- Two of these form the sides of a head that joins a pair of lifting arms to a vertical swivel.
- Datum: lower pivot axis; x forward, z up.
- Pivot bosses: 105 mm outside diameter, level, at (0, 0) and (0, 230).
- Swivel housing: a vertical cylinder of 140 mm diameter, axis at x = 250, from z = −121 to 207.
- Cross plates 120 mm wide lie between the two sides: one behind with its outer face at x = −65, one below at z = −65 to −55, one above at z = 190 to 200.
- Room: arm forks 150 mm apart outside the head; arm ends 72 mm behind the pivots at full tilt; 310 mm above the datum.
- Load: 8 kN m on the pair in the plane of the sides, and 6.3 kN m of twist.
- 60 a year.

The twist decides the form. Two side plates, with the cross plates between them, make a box, so each side can be 10 mm S355 plate. Its outer face is then 70 mm from the middle, 5 mm inside the forks.

Laser cutting gives the outline and both boss holes in one go. The holes are 105.4 mm, a loose fit that lets the bosses be lined up before welding. Around each boss the plate ends at 65 mm radius, which keeps it off the tilting arm ends and flush with the rear cross plate.

The front edge stands at x = 214, where the plate's inner face just meets the round housing. From there the gap opens outward and makes a natural groove for the weld. That edge is 265 mm high, so half of 8 kN m gives 4 × 10⁶ / (10 × 265² / 6) = 34 MPa.

CAD program (OpenSCAD, mm):

```openscad
// Head plate, drawn flat about the lower pivot's axis: y here is the head's z, and z here runs through the thickness.

$fn = 180;

ELBOW_OD = 140;
PIVOT_GAP = 230;
BOSS_D = 105;
HEAD_X = 250;
HEAD_Y = 60;
HEAD_T = 10;
HEAD_R = 65;
HEAD_TOP = 200;

front = HEAD_X - sqrt(pow(ELBOW_OD / 2, 2) - pow(HEAD_Y, 2));
upper = [0, PIVOT_GAP];
shoulder = [140, HEAD_TOP];

function polar(r, angle) = [r * cos(angle), r * sin(angle)];

// Where a line from the point touches the circle; turn is 1 or -1 for the one or the other side.
function tangent(point, centre, r, turn) =
    let (d = point - centre)
    centre + polar(r, atan2(d[1], d[0]) + turn * acos(r / norm(d)));

// Round holes in the sketch.
module holes(d, points) {
    difference() {
        children();
        for (p = points)
            translate(p) circle(d = d);
    }
}

module head_plate() {
    linear_extrude(height = HEAD_T)
        holes(BOSS_D + 0.4, [[0, 0], upper])
            union() {
                polygon([
                    [0, -HEAD_R],
                    [front, -HEAD_R],
                    [front, HEAD_TOP],
                    shoulder,
                    tangent(shoulder, upper, HEAD_R, 1),
                    [-HEAD_R, PIVOT_GAP],
                    [-HEAD_R, 0]
                ]);
                for (p = [[0, 0], upper])
                    translate(p) circle(r = HEAD_R);
            }
}

head_plate();
```
